Design the push cap for a small tactile switch behind an instrument panel. All distances are from the panel's front face.

- The panel is 1 mm thick plus paint, with a 13 mm round hole.
- The switch stem is round, 3.5 mm across and central in the hole. Its tip is 1 mm in front of the face. The switch body begins 7.4 mm behind it.
- The switch clicks after 0.25 mm at 1.6 N and returns the cap itself.
- The cap is put on the stem before the panel is fitted over it. It must not fall out through the panel if it works loose.
- A finger should find it without looking, and a push near the edge must not jam it.
- 100,000 a year, two per instrument.

The stem's tip lies in front of the panel, so the cap is a hollow cup whose 1.5 mm thick crown rests on the tip. It stands 2.5 mm out with a slight dome, enough for a finger to find.

It is moulded in red ABS. The body is 12.2 mm across, with 0.4 mm of room all round: that allows for paint, while the hole still guides an off-centre push. A flange 14.6 mm across stays behind the panel, so a loose cap cannot drop out. At rest the flange is 0.6 mm from the panel, and it has 4.4 mm to the switch body, far more than the stroke.

A central hub grips the last 3 mm of the stem with 0.045 mm of interference on the radius. A 1 mm slit parts it into two jaws that spring, so moulding tolerances do not split the hub. Outer walls are about 1.3 mm.

The model, in FreeCAD:

```python
"""Button. z = 0 is the flange's rear face and z points toward the user; the panel's front face is at z = 3."""

import math

import FreeCAD as App
import Part
from FreeCAD import Vector

SHEET = 1
POST_H = 10
SLIT = 1
GRIP = 0.045
BUTTON_D, BUTTON_H, BUTTON_OUT, BUTTON_DOME, BUTTON_WALL = 12.2, 5.5, 2.5, 0.5, 1.3
FLANGE_R, FLANGE_T = 7.3, 1.4  # keeps the button behind the panel
STEM_D = 3.5
STEM_H = 12
STEM_GRIP = 3
BOARD_Y = SHEET + POST_H

r, stem, roof = BUTTON_D / 2, STEM_D / 2 - GRIP, BUTTON_H - BUTTON_OUT + STEM_H - BOARD_Y
dome_end = (r - 0.1, BUTTON_H - BUTTON_DOME)
dome_r = (dome_end[0] ** 2 + BUTTON_DOME**2) / (2 * BUTTON_DOME)
half = math.asin(dome_end[0] / dome_r) / 2
dome_mid = (dome_r * math.sin(half), BUTTON_H - dome_r * (1 - math.cos(half)))


def point(x, z):
    return Vector(x, 0, z)


dome = Part.Arc(point(0, BUTTON_H), point(*dome_mid), point(*dome_end)).toShape()
outline = Part.makePolygon([
    point(*dome_end),
    point(r, FLANGE_T),
    point(FLANGE_R, FLANGE_T),
    point(FLANGE_R, 0),
    point(r - BUTTON_WALL + 0.1, 0),
    point(r - BUTTON_WALL, roof - 0.2),
    point(stem + 1.2, roof),
    point(stem + 1.1, roof - STEM_GRIP),
    point(stem + 0.3, roof - STEM_GRIP),
    point(stem, roof - STEM_GRIP + 0.3),
    point(stem, roof),
    point(0, roof),
    point(0, BUTTON_H),
])
section = Part.Face(Part.Wire([dome] + outline.Edges))

button = section.revolve(Vector(0, 0, 0), Vector(0, 0, 1), 360)
for corner, radius in ((dome_end, 0.6), ((r, FLANGE_T), 0.3), ((r - BUTTON_WALL, roof - 0.2), 0.4), ((stem + 1.2, roof), 0.3)):
    # a full circle has a single vertex, which lies on the section
    rim = [
        e for e in button.Edges
        if len(e.Vertexes) == 1 and e.Vertexes[0].Point.distanceToPoint(point(*corner)) < 1e-5
    ]
    button = button.makeFillet(radius, rim[:1])

# parts the hub into two sprung jaws
slit = Part.makeBox(
    2 * (stem + 2), SLIT, STEM_GRIP, Vector(-(stem + 2), -SLIT / 2, roof - 0.4 - STEM_GRIP)
)

result = button.cut(slit)
Part.show(result)
```
